One of two opposed jaws in a clamp for glass rods and tubes of 5 to 50 mm on a laboratory stand. This one has a single finger; the other has two.

Datum: x forward from the pivots, y outward from the clamp's centre plane, z = 0 at mid-height.
- Pivot: a 3 mm pin along z at y = 3.3, in a slot 5 mm high.
- Drive: a barrel nut, 7.94 mm in diameter and 18.5 mm long, along z at x = 28, y = 9.5; it must turn freely. An M5 spindle with a 7.94 mm collar passes through along y.
- Swing: 23 degrees outward from shut.
- The other jaw's fingers, 7.8 mm thick with sleeves, are at z = 12.5 and -12.5. This finger passes between them.
- Glass is held 80 to 100 mm from the pivots. A soft sleeve of 5.4 mm bore is stretched over the finger.
- Nut force: up to 300 N.
- 30,000 a year; splashes and ethanol.

An eye, two lugs and a curved finger in one piece call for a casting. Zinc die casting gives the shape nearly finished; only the pin and nut holes are drilled. It is then chrome plated.

The eye is 4.85 mm thick in the 5 mm slot, with a 3.07 mm hole for the pin. The arm swells into lugs 12 mm in diameter, bored 8.1 mm for the barrel nut. Between them a window, 18 x 9 mm, passes the spindle and its collar and lets the jaw tilt round them.

The finger is 5.8 mm thick, so the sleeve stretches on tight. It runs slightly outward, then bends in by 30 degrees on a 20 mm radius, which hooks round the glass; shut, its tip crosses the centre plane and holds thin rods.

300 N at the nut gives 300 x 28 / 100 = 84 N at the tip. At the finger's root, 45 mm back, that makes about 200 MPa, close to zinc's yield of some 220. That margin is thin and needs a test.

The model, in build123d:

```python
"""Single jaw. Here it lies at negative y: the brief's outward is -y."""

from math import cos, radians, sin
from build123d import *

DRAFT = 1.5
UP = (Align.CENTER, Align.CENTER, Align.MIN)
PIN_Y = 3.3
EYE_HOLE = 3.07
EYE_D, EYE_T = 6.4, 4.85
NUT_X = 28
NUT_Y = 9.5
NUT_HOLE = 8.1
LUG_D = 12
LUG_H = 18.5
WINDOW_L, WINDOW_H = 18, 9
ARM = [(0, -PIN_Y, 6, 4.7), (14, -7, 6.6, 4.7), (24, -NUT_Y, 10.5, 16.5), (32, -NUT_Y, 11, 16.5), (38, -8, 8, 14.5)]  # x, y, thickness, height
EJECTOR_MARKS = ((17.5, 10.8), (48, 8.7))  # x and floor
FINGER_AT = Location((55.5, -4.5, 0), -5)
FINGER_D = 5.8
KNEE = 27
KNEE_TURN = 30
KNEE_R = 20
TIP = 19


def lens(length, width, tip):
    with BuildSketch() as outline:
        with BuildLine():
            ThreePointArc((-length / 2, tip / 2), (0, width / 2), (length / 2, tip / 2))
            ThreePointArc((-length / 2, -tip / 2), (0, -width / 2), (length / 2, -tip / 2))
            for x in (-length / 2, length / 2):
                Line((x, tip / 2), (x, -tip / 2))
        make_face()
    return outline.sketch


def round_ended(path, d, ends=(1,)):
    """A round bar along a path, domed at the given ends."""
    with BuildPart() as part:
        with BuildSketch(Plane(path @ 0, (0, 0, 1), path % 0)):
            Circle(d / 2)
        sweep(path=path)
        for end in ends:
            with Locations(Plane(path @ end, (0, 0, 1), (path % end) * (2 * end - 1))):
                Sphere(d / 2, arc_size1=0, align=UP)
    return part.part


def crowned(width, height, crown=0.5):
    """A cast section whose upper and lower edges fall away from the parting line."""
    return lens(width, height, height - 2 * crown)


def finger_path(start):
    with BuildLine() as path:
        FilletPolyline((start, 0), (KNEE, 0), (KNEE + TIP * cos(radians(KNEE_TURN)), TIP * sin(radians(KNEE_TURN))), radius=KNEE_R)
    return path.wire()


def finger(d, start):
    return round_ended(finger_path(start), d)


SINGLE_ARM = [*ARM, (FINGER_AT.position.X, FINGER_AT.position.Y, 6, 6.2)]


def window():
    with BuildPart() as core:
        with BuildSketch(Plane.XZ.offset(NUT_Y + LUG_D / 2 + 1)):
            with Locations((NUT_X + 1, 0)):
                SlotOverall(WINDOW_L, WINDOW_H)
        extrude(amount=-LUG_D - 2, taper=DRAFT)
    return core.part


def prong_arm(rows, drilled):
    """An eye that fills the head's slot, and a plate that swells into two lugs for the barrel nut."""
    with BuildPart() as arm:
        for x, y, thick, high in rows:
            with BuildSketch(Plane.YZ.offset(x)):
                with Locations((y, 0)):
                    add(crowned(thick, high))
        loft(ruled=True)
        with Locations((0, -PIN_Y)):
            Cylinder(EYE_D / 2, EYE_T)
        with BuildPart(Plane.XY.shift_origin((NUT_X, -NUT_Y, 0))) as lugs:
            Cylinder(LUG_D / 2, LUG_H)
            fillet(lugs.edges().filter_by(GeomType.CIRCLE), 0.8)
        add(window(), mode=Mode.SUBTRACT)
        if drilled:
            with Locations((0, -PIN_Y)):
                Hole(EYE_HOLE / 2)
            with Locations((NUT_X, -NUT_Y)):
                Hole(NUT_HOLE / 2)
    return arm.part


drilled = True

with BuildPart() as jaw:
    add(prong_arm(SINGLE_ARM, drilled))
    with Locations(FINGER_AT):
        add(finger(FINGER_D, -0.5))
    with Locations([Plane.XZ.offset(floor) * Pos(x, 0) for x, floor in EJECTOR_MARKS]):
        Cone(1.1, 1.3, 3, align=UP, mode=Mode.SUBTRACT)

result = jaw.part
```
